Four columns carry the upper half of a delivery robot: a deck, a rack and 50 kg of goods, about 65 kg together. Design the lowest piece of each column.

It stands on a 4 mm steel seat, whose top is the datum. An M8 screw comes up through an 11 mm hole in the seat and reaches 12 mm above the datum. The wide hole is there because the position is set from above, by a 4 mm plate. That plate's underside lies 154 mm above the datum, and it has a 16.6 mm hole on the column's axis. The next column piece stands on the plate and has a socket 16 mm across and 4 mm deep. An M8 tie bolt comes down through it and ends 141.6 mm above the datum.

Allow for 350 N of weight on one column and about 10 kN of bolt tension. The robot works in dry rooms, and we build 300 a year with four columns each.

The piece has to hold a height, locate two neighbours and take a bolt at each end. A turned bar does all three.

I use 30 mm drawn bar in 6061-T6, 154 mm long between its shoulders. Weight hardly matters here; the bolt's clamping does. Round the plate's 16.6 mm hole, the chamfered shoulder bears on about 444 mm², so 10 kN gives 23 MPa.

Above the shoulder a 15.8 mm spigot passes the 4 mm plate and stands 3 mm into the next piece's socket, 1 mm short of its bottom. The faces therefore touch, not the spigot. Its tip is chamfered 0.5 mm to find the hole.

The lower M8 hole is 20 mm deep for a screw that enters 12 mm. The upper one is 26 mm deep from the spigot's end, and the bolt fills 19.4 mm of it. Turning takes two set-ups, one from each end.

The part in build123d (millimetres):

```python
"""Upright."""

from build123d import *

CLEAR = {3: 3.4, 4: 4.5, 5: 5.5, 6: 6.6, 8: 9, 10: 10.5}  # clearance holes
BREAK = 0.5  # lead-in chamfer
UPPER_Z = 228
UPPER_T = 4
UPPER_TOP = UPPER_Z + UPPER_T
CASTOR_H = 70
SEAT_T = 4
SEAT_TOP = CASTOR_H + SEAT_T
COLUMN_D = 30
SPIGOT_D = 16
SPIGOT_PLAY = 0.2
SPIGOT_L = 3
SOCKET_L = 4
UPRIGHT_TAPS = (20, 26)  # depth of M8, below and above
UP = (Align.CENTER, Align.CENTER, Align.MIN)


def rims(part, d):
    return part.edges().filter_by(GeomType.CIRCLE).filter_by(lambda e: abs(e.radius - d / 2) < 0.005)


def column(d, length, foot, head):
    """A turned column. With a foot it has a socket below and a hole for the tie bolt; head is the plate that its spigot passes."""
    with BuildPart() as part:
        Cylinder(d / 2, length, align=UP)
        if head:
            Cylinder((SPIGOT_D - SPIGOT_PLAY) / 2, length + head + SPIGOT_L, align=UP)
            chamfer(part.edges().sort_by(Axis.Z)[-1], BREAK)
        if foot:
            Cylinder(SPIGOT_D / 2, SOCKET_L, align=UP, mode=Mode.SUBTRACT)
            chamfer(rims(part, SPIGOT_D).sort_by(Axis.Z)[0], BREAK)
            Hole(CLEAR[8] / 2)
        chamfer(rims(part, d), BREAK)
    return part.part


with BuildPart() as upright:
    add(column(COLUMN_D, UPPER_Z - SEAT_TOP, foot=False, head=UPPER_T))
    Cylinder(4, UPRIGHT_TAPS[0], align=UP, mode=Mode.SUBTRACT)
    with Locations((0, 0, UPPER_TOP + SPIGOT_L - SEAT_TOP)):
        Hole(4, UPRIGHT_TAPS[1])

result = upright.part
```
